This plate is the foot of a lifting arm's column, and joins it to a floor plate already anchored in the concrete. Take the column's axis as datum. The column is a 203.2 mm tube with a 9.5 wall, standing on top, with four 12.7 mm gussets on the diagonals whose toes reach 325 mm out. The floor plate has M16 threads at (±280, ±280), (±280, 0) and (0, ±280). Under the corners it is solid from 200 mm outward of both centrelines. Its anchor washers begin 350 mm from the centrelines, so stay inside them. The arm puts 16.7 kNm of overturning on the column from any direction, plus 11.4 kN of weight. Fitters must be able to plumb the column from above, on an uneven indoor floor. We need 100 a year.

The plate is welded to the column and has to spread 16.7 kNm into eight screws. Tipping about its far edge, the outer row of three pulls about 7.6 kN each, which is easy for M16. I make it 660 mm square: that leaves 41 mm of steel outside the screw holes and 20 mm to the anchor washers.

It is S355, 19 mm thick, laser-cut, then drilled and tapped. The eight screw holes are 17.5 mm, so the plate can shift and lean a little while it is set. For plumbing, four M16 threads take jack screws. Each sits 45 mm from a corner screw, over the solid corners of the floor plate, so jacking and clamping act close together there and bend the plate little. The four mid-side screws are 235 mm from the nearest jack, and would pull the plate down into the gap that jacking leaves. So once the column is plumb, steel shims must fill that gap beside all eight screws before they are tightened. The 175 mm centre hole is smaller than the column's 184 mm bore, so the tube's whole end stands on steel.

CAD program (build123d, mm):

```python
"""Base plate."""

import math
from build123d import *

T19 = 19.05
CLEAR = {4: 4.5, 5: 5.5, 6: 6.6, 8: 9, 10: 11, 12: 13.5, 16: 17.5, 20: 22}
BASE_W, BASE_OPENING, BASE_SCREW_AT, JACK_AT = 660, 175, 280, 235


def polar(r, angle):
    return r * math.cos(math.radians(angle)), r * math.sin(math.radians(angle))


def circle_of(pcd, count, start=0):
    return [polar(pcd / 2, start + 360 * k / count) for k in range(count)]


def corners(x, y=None):
    y = x if y is None else y
    return [(x, y), (-x, y), (-x, -y), (x, -y)]


def square_of(at):
    return corners(at) + circle_of(2 * at, 4)


def outline(*points):
    """A flat outline; a third number rounds that corner."""
    with BuildSketch() as sketch:
        Polygon(*[p[:2] for p in points], align=None)
        for p in points:
            if len(p) == 3:
                fillet(sketch.vertices().sort_by_distance((p[0], p[1], 0))[0], p[2])
    return sketch.sketch


JACKS = [(JACK_AT, BASE_SCREW_AT), (-BASE_SCREW_AT, JACK_AT), (-JACK_AT, -BASE_SCREW_AT), (BASE_SCREW_AT, -JACK_AT)]

with BuildPart() as plate:
    extrude(outline(*[(*p, 5) for p in corners(BASE_W / 2)]), T19)
    Hole(BASE_OPENING / 2)
    with Locations(*square_of(BASE_SCREW_AT)):
        Hole(CLEAR[16] / 2)
    with Locations(*JACKS):
        Hole(8)

result = plate.part
```
